Six wheel axles of a small crawler are linked by trains of equal gears at 35 mm centres, and this gear sits on each axle and passes on up to 1.46 N m at 40 rpm. The shaft is 8 mm with a 2 mm key; measured from the hull's centre plane, a motor reaches out to 12.25 mm, the hull's wall begins at 18.5 mm, and the bearing's inner ring, 20.4 mm across, has its face at 19.4 mm. A circlip 0.8 mm thick, or on the two middle axles a bevel wheel's 13 mm hub, holds the gear against that ring, and the gear must pass a 37.46 mm hole in the wall with its shaft. It runs greased in dry gas, and 360 are needed a year.

Equal gears at 35 mm centres have a 35 mm pitch circle: 35 teeth of module 1. The tips are then 37 across and pass the hole with 0.2 mm a side.

At full torque the teeth carry 1.46 / 0.0175 = 83 N, which bends a 5 mm face with only some 45 MPa. Wear decides the steel: 16MnCr5, hobbed and case-hardened, with the bore ground afterwards. Thinning the teeth by 0.05 gives each mesh 0.1 mm of backlash.

The toothed part runs from 13.2 to 18.2, clear of motor and wall. A 19 mm hub reaches on to 19.4 and bears on the inner ring alone, as it is smaller than that ring's 20.4. The circlip lies in a recess 16 across and 0.9 deep, so it takes no length next to the motor. The recess and the hub's foot have 0.5 mm fillets against quench cracks, and the keyway is broached right through.

The model, in FreeCAD:

```python
"""Axle gear.

Its inner face is on z = 0, 13.2 from the hull's centre plane, and z points out towards the bearing.
"""

import math
import FreeCAD as App
import Part
from FreeCAD import Vector

EDGE = 0.3  # edge break and lead-in
BEARING_STATION = 19.4  # its inner face
GEAR_BORE = 8
KEY = 2  # DIN 6885
KEY_HUB_DEPTH = 1
MODULE = 1
TEETH = 35
PRESSURE_ANGLE = 20
BACKLASH = 0.05  # comes off each gear
GEAR_STATION = 13.2
GEAR_FACE = 5
GEAR_HUB = (19, BEARING_STATION - GEAR_STATION)  # diameter, and length from the inner face; it bears on the inner ring alone
AXLE_GEAR_RECESS = (16, 0.9)  # takes the circlip
QUENCH_FILLET = 0.5  # in the inside corners of hardened pieces


def corners(rows):
    """The corners of a turned outline in the XZ plane, from rows (diameter, height) or (diameter, height, chamfer)."""
    plain = [Vector(row[0] / 2, 0, row[1]) for row in rows]
    points = []
    for k, (row, at) in enumerate(zip(rows, plain)):
        neighbours = (plain[k - 1], plain[(k + 1) % len(plain)])
        points += [at + (other - at).normalize() * row[2] for other in neighbours] if len(row) > 2 else [at]
    return points


def half_section(rows):
    points = corners(rows)
    return Part.Face(Part.makePolygon(points + points[:1]))


def circle_at(shape, diameter, height):
    return [e for e in shape.Edges if isinstance(e.Curve, Part.Circle)
            and abs(e.Curve.Radius - diameter / 2) < 1e-4 and abs(e.Curve.Center.z - height) < 1e-4][0]


def hub_keyway(bore, start, end, width=KEY, depth=KEY_HUB_DEPTH):
    return Part.makeBox(bore / 2 + depth, width, end - start, Vector(0, -width / 2, start))


def half_tooth(radius, module, teeth):
    """Half the angle that an involute tooth takes up at that radius."""
    pitch, pressure = module * teeth / 2, math.radians(PRESSURE_ANGLE)
    involute = lambda angle: math.tan(angle) - angle
    here = math.acos(min(pitch * math.cos(pressure) / radius, 1))
    return (math.pi * module / 2 - BACKLASH) / (2 * pitch) + involute(pressure) - involute(here)


def tooth_gap(flank):
    """The gap between two teeth, from (radius, half the gap's angle) along a flank."""
    one = [Vector(r * math.cos(angle), r * math.sin(angle), 0) for r, angle in flank]
    other = [Vector(p.x, -p.y, 0) for p in one]
    edges = Part.makePolygon([one[1], one[0], other[0], other[1]]).Edges
    edges.append(Part.Arc(*other[1:]).toShape())
    edges.append(Part.Arc(other[-1], Vector(flank[-1][0], 0, 0), one[-1]).toShape())
    edges.append(Part.Arc(*reversed(one[1:])).toShape())
    return Part.Face(Part.Wire(edges))


def flank_radii(module, teeth):
    pitch = module * teeth / 2
    return [pitch - 1.25 * module, max(pitch - 0.85 * module, pitch * math.cos(math.radians(PRESSURE_ANGLE))), pitch + 0.1 * module, pitch + 1.1 * module]


def gear_rows(bore, recess, hub):
    tip = MODULE * (TEETH + 2)
    back = [(hub[0], GEAR_FACE), (*hub, EDGE), (bore, hub[1], EDGE)]
    return [(recess[0], 0), (tip, 0, EDGE), (tip, GEAR_FACE, EDGE), *back, (bore, recess[1], 0.2), recess]


def spur_gear(bore, recess, hub):
    axis = Vector(0, 0, 1)
    gap = tooth_gap([(r, math.pi / TEETH - half_tooth(r, MODULE, TEETH)) for r in flank_radii(MODULE, TEETH)])
    gap = gap.extrude(Vector(0, 0, GEAR_FACE))

    gear = half_section(gear_rows(bore, recess, hub)).revolve(Vector(0, 0, 0), axis, 360)
    gear = gear.makeFillet(QUENCH_FILLET, [circle_at(gear, *recess), circle_at(gear, hub[0], GEAR_FACE)])
    # the seam of the turned faces goes where a tooth gap and the keyway remove it
    gear = gear.rotated(Vector(0, 0, 0), axis, 180 / TEETH)

    gaps = [gap.rotated(Vector(0, 0, 0), axis, (180 + 360 * k) / TEETH) for k in range(TEETH)]
    return gear.cut(gaps).cut(hub_keyway(bore, 0, hub[1]))


result = spur_gear(GEAR_BORE, AXLE_GEAR_RECESS, GEAR_HUB)
Part.show(result)
```
